When a robot's elbow runs past its range, a lug on it must strike something solid on the lower arm, at one end of travel or the other. This part takes both blows; 200 are made a year. Datum: floor of its seat in the arm, z up; mm.
- Seat: 130.1 long between two shoulders, each 4 high and about 40 wide; open at the sides.
- One M16 thread in the middle, 26 deep.
- At each end a cushion 38 wide, from z 5 to z 30, needs a flat steel backing.
- The elbow's web passes at z 34.
- The seat lies 208 from the elbow's axis. The drive's peak of 9,300 N m pushes with 44.7 kN along the seat, at z 17.5.

The push runs along the seat, so the part is a straight bar that carries it in compression to the far shoulder. It is 130 long, to drop between the shoulders with 0.1 of play, 40 wide to match them, and 30 high. That backs the whole cushion and clears the elbow's web by 4.

One M16 holds it down. Its head sinks into a counterbore of 26 × 17 and stays below the top. The smallest section is there: 530 mm² are left, so 44,700 / 530 = 84 MPa. The push also tries to tip the bar over the far shoulder, with 44.7 × 15.5 = 693 N m; the screw, 65 away, takes about 11 kN of that.

42CrMo4, milled, is far stronger than the compression asks. The iron shoulder, with only 4 × 40 of bearing area, is the weaker side.

The model, in OpenSCAD:

```openscad
// J3 stop block.

$fn = 96;

eps = 0.01;

CLEARANCE = 17.5;    // M16
COUNTERBORE = 26;    // M16
COUNTERBORE_DEPTH = 17;
J3_STOP = 40;
J3_STOP_H = 30;
J3_STOP_L = 130;
J3_STOP_R = 1;

module j3_stop_outline() {
    offset(r = J3_STOP_R)
        square([J3_STOP_L - 2 * J3_STOP_R, J3_STOP - 2 * J3_STOP_R], center = true);
}

module j3_stop_hole() {
    translate([0, 0, -1])
        cylinder(d = CLEARANCE, h = J3_STOP_H + 1 + eps);
    translate([0, 0, J3_STOP_H - COUNTERBORE_DEPTH])
        cylinder(d = COUNTERBORE, h = COUNTERBORE_DEPTH + eps);
}

difference() {
    linear_extrude(height = J3_STOP_H)
        j3_stop_outline();
    j3_stop_hole();
}
```
